- Carries a spectrophotometer's diffraction grating on the spindle that turns it through 45°.
- Datum: the spindle's axis; z = 0 at the top of the drive arm on which this part rests; x towards the light.
- Grating: glass, 30 x 30 x 6 mm, about 14 g. Its ruled face must lie on the axis and face x, with the lines parallel to the axis. Its middle is at z = 24 mm. Nothing may shade the ruled face.
- Spindle: 7.96 mm, ending at z = 8 mm, with a flat at x = 3.5 mm that sets the angle.
- Room: 16 mm to each side, 14 mm behind the axis, 12 mm in front of it, and 50 mm high.
- It works in a dark room where stray light must stay low.
- 1,000 pieces yearly.

The ruled face has to stay on the axis, so that turning the grating does not also carry it sideways. With 6 mm of glass, the seat must lie 6 mm behind the axis. Seat and spindle bore are milled in one set-up, which keeps them parallel.

The piece is an L, sawn from 6063 bar and milled. Its back is 5 mm thick, 30 mm wide and 39 mm high, and ends level with the grating's top. It supports the whole back of the glass, which is bonded to it in a fixture that sets the lines upright.

The table is 8 mm thick, as high as the spindle reaches. The grating starts at z = 9 mm, so 1 mm stays free below it and the table does not shade the lines.

In front the table reaches 9 mm from the axis. That leaves 5 mm of metal beside the 8 mm bore for an M3 set screw, which bears on the spindle's flat. Black anodising keeps reflections down.

The part in CadQuery (millimetres):

```python
"""Grating holder. The grating is bonded to it in a fixture, with the ruled face on the spindle's axis and the lines along it."""

import cadquery as cq

SPINDLE_D = 8
GRATING_W, GRATING_T, TABLE_T, TABLE_NOSE, BACK_T, BACK_H = 30, 6, 8, 9, 5, 39

back, half = -GRATING_T - BACK_T, GRATING_W / 2

holder = (
    cq.Workplane("XZ")
    .polyline([
        (back, 0),
        (TABLE_NOSE, 0),
        (TABLE_NOSE, TABLE_T),
        (-GRATING_T, TABLE_T),
        (-GRATING_T, BACK_H),
        (back, BACK_H),
    ])
    .close()
    .extrude(half, both=True)
)
spindle_bore = cq.Workplane("XY").circle(SPINDLE_D / 2).extrude(TABLE_T)
cross_bore = (
    cq.Workplane("YZ", origin=(0, 0, TABLE_T / 2))
    .circle(3 / 2)
    .extrude(TABLE_NOSE)
)

result = holder.cut(spindle_bore).cut(cross_bore)
```
